- Closes the access opening in the end of an outdoor electronics box and carries an emergency stop button. A robot has two such boxes, mirror images of each other.
- Datum: centre of the box end, which measures 190 x 146 mm. Opening: 144 x 122 mm.
- Four M4 standoffs at ±83 mm across and ±58 mm up hold it 2 mm off the wall, over foam.
- Button: 22 mm type with a twist release. Free space behind it is 40 mm toward the robot's middle and 44 mm below centre.
- Struck by hand with about 150 N. Rain and sun.
- 20 a year.

A flat plate is enough, because the standoffs set the gap and the foam does the sealing. It is laser cut from 5052 sheet and powder coated. Size follows the box end, 190 x 146 mm, so the foam is covered to its edge.

The slap on the button settles the thickness. Taken as a simple beam over the 166 mm between screws, 3 mm sheet gives 0.6 mm under 150 N, where 2 mm sheet would give 2.1 mm.

Four 4.5 mm holes take the screws, and a 22.3 mm hole the button. The screw holes are symmetrical and the plate has no bends or countersinks. Turned over, it puts the button on the other side, so one part fits both mirrored boxes.

The model, in CadQuery:

```python
"""Service cover."""

import cadquery as cq

CLEAR = {3: 3.4, 4: 4.5, 5: 5.5, 6: 6.6, 8: 9.0, 10: 11.0}
BOX_W = 190
BOX_H = 146
COVER_T = 3
SEAL_SCREW_X = 83
COVER_SCREWS = [(s * SEAL_SCREW_X, z) for s in (-1, 1) for z in (-58, 58)]
BUTTON_AT, BUTTON_HOLE = (-40, -44), 22.3  # IEC 60947-5-1, 22 mm
radius = 4

result = (
    cq.Workplane("XY")
    .box(BOX_W, BOX_H, COVER_T, centered=(True, True, False))
    .edges("|Z")
    .fillet(radius)
    .faces(">Z")
    .workplane(origin=(0, 0, COVER_T))
    .pushPoints(COVER_SCREWS)
    .hole(CLEAR[4])
    .faces(">Z")
    .workplane(origin=(0, 0, COVER_T))
    .pushPoints([BUTTON_AT])
    .hole(BUTTON_HOLE)
)
```
